A toggle in a small gripper uses four short links, so we need 20,000 a year. Each joins a crosshead to the end of a jaw, with 16 mm between the pin centres.

They work in pairs, one above and one below parts 10.6 mm high. From the face of those parts to the housing plate there is 4.5 mm. The link shares that height with a pin head 2 mm high on the lower side, or a clip and pin end 1.75 mm high on the upper side.

The pins are 4.02 mm across where they enter the lower link and must never turn in it. They are 3.97 mm at the upper link, which has to slide on by hand. The crosshead's two pins are 16.4 mm apart.

In a normal grip each link carries up to 228 N, pushing, and less when pulling. Dry, dusty surroundings.

At 20,000 a year a flat link belongs in a progressive die. I stamp it from C45, harden it so the eyes keep their size, and blacken it.

Both links of a pair can be the same piece. An eye honed to 4.00 mm grips the 4.02 mm seat and slides over the 3.97 mm journal. The lead-in is coined on one face only, the side from which the pins enter.

The outline is a plain slot shape, 8.5 mm wide, which leaves 2.25 mm beside each eye. With 1.9 mm of thickness the weakest section is 2 × 2.25 × 1.9 = 8.6 mm², and 228 N puts 27 MPa on it. Less the 0.3 mm lead-in, the pin bears on the eye with 228 / (4 × 1.6) = 36 MPa. Together with the 2 mm pin head, the thickness still leaves clearance to the housing plate.

CAD program (build123d, mm):

```python
"""Link."""

from build123d import *

LEAD = 0.3  # lead-in chamfer of the eyes
LINK_W = 8.5
LINK_T = 1.9
LINK_L = 16
PIN_D = 4
LINK_HOLES = [(s * LINK_L / 2, 0) for s in (-1, 1)]


def rims(part, *diameters):
    """The round edges of these diameters."""
    return part.edges().filter_by(GeomType.CIRCLE).filter_by(lambda e: any(abs(2 * e.radius - d) < 1e-4 for d in diameters))


with BuildPart() as link:
    with BuildSketch():
        SlotCenterToCenter(LINK_L, LINK_W)
        with Locations(*LINK_HOLES):
            Circle(PIN_D / 2, mode=Mode.SUBTRACT)
    extrude(amount=LINK_T)
    chamfer(rims(link, PIN_D).group_by(Axis.Z)[0], LEAD)  # the pins enter from below

result = link.part
```
